A robot's wrist tilts between two cheeks. One cheek has the drive; the other needs a hollow journal for the far bearing.

- Datum: the cheek's outer face, z = 0 inward.
- Cheek: 64 mm bore, 22 mm deep, with four M6 threads on an 80 mm circle, 13 mm deep.
- Bearing: 60 × 78 × 10 mm, held in the tilting part at z = 25 to 35. It must be free to shift 1 mm each way, since the drive side locates the wrist. Behind the bearing, the tilting part has a floor at z = 37.
- Through the middle runs a bracket with a cable. Its corners sweep a circle 47.5 mm across, ±122°.
- Outside, the bracket's arm sweeps 13 mm above the cheek, out to a radius of 45 mm.
- The part must go in from outside, after the wrist is in the fork.
- Radial load about 3 kN at the bearing.
- Make 100 a year.

The bracket needs 47.5 mm inside and the bearing allows 60 mm outside, so the bore becomes 50 mm and the wall 5 mm. That leaves 1.2 mm round the bracket. Both mouths are flared so that the cable meets no sharp edge.

Strength is no issue: 3 kN acts only 8 mm beyond the cheek, which gives about 2 MPa. I still choose 42CrMo4, because the bearing's ring slides on this journal and would mark softer steel.

The outside has three steps, turned in line. A 96 mm flange, 5 mm thick, takes four M6 screws. A 63.96 mm seat centres in the cheek. A 59.97 mm journal runs from z = 24 to 36, so the 10 mm bearing has 1 mm to float on each side, and the journal ends 1 mm short of the floor behind it. Each step is smaller than the one before, so the part slides in from outside.

Flange and screw heads together stand 11 mm high, 2 mm under the sweeping arm.

The part in OpenSCAD (millimetres):

```openscad
// Pivot sleeve. z = 0 is the cheek's outer face, as in the brief, but z points outward here: the journal lies at z = -36 to -24.

$fn = 192;

CLEAR_6 = 6.6;
EDGE_BREAK = 0.5;
SEAT_SLIDE = 0.03;

PIVOT_BEARING = [60, 78, 10];
SLEEVE_SCREWS = [for (k = [0:3]) 45 + 90 * k];
SLEEVE_SCREW_PCD = 80;
SLEEVE_SEAT = 64;
FLANGE = [96, 5];  // diameter, thickness

eps = 0.01;

journal_r = (PIVOT_BEARING[0] - SEAT_SLIDE) / 2;  // the bearing floats on it by 1 each way
seat_r = (SLEEVE_SEAT - 0.04) / 2;
flange_r = FLANGE[0] / 2;

// the square outer corners are broken
PIVOT_SLEEVE_PROFILE = [
    // outside
    [journal_r - EDGE_BREAK, -36],
    [journal_r, -36 + EDGE_BREAK],
    [journal_r, -24],
    [seat_r - EDGE_BREAK, -24],
    [seat_r, -24 + EDGE_BREAK],
    [seat_r, 0],
    [flange_r - EDGE_BREAK, 0],
    [flange_r, EDGE_BREAK],
    [flange_r, FLANGE[1] - EDGE_BREAK],
    [flange_r - EDGE_BREAK, FLANGE[1]],
    // inside
    [60 / 2, FLANGE[1]],
    [50 / 2, 0],
    [50 / 2, -33],
    [54 / 2, -36],
];

module flange_screws() {
    for (angle = SLEEVE_SCREWS)
        rotate([0, 0, angle])
            translate([SLEEVE_SCREW_PCD / 2, 0, -eps])
                cylinder(d = CLEAR_6, h = FLANGE[1] + 2 * eps);
}

difference() {
    rotate_extrude()
        polygon(PIVOT_SLEEVE_PROFILE);
    flange_screws();
}
```
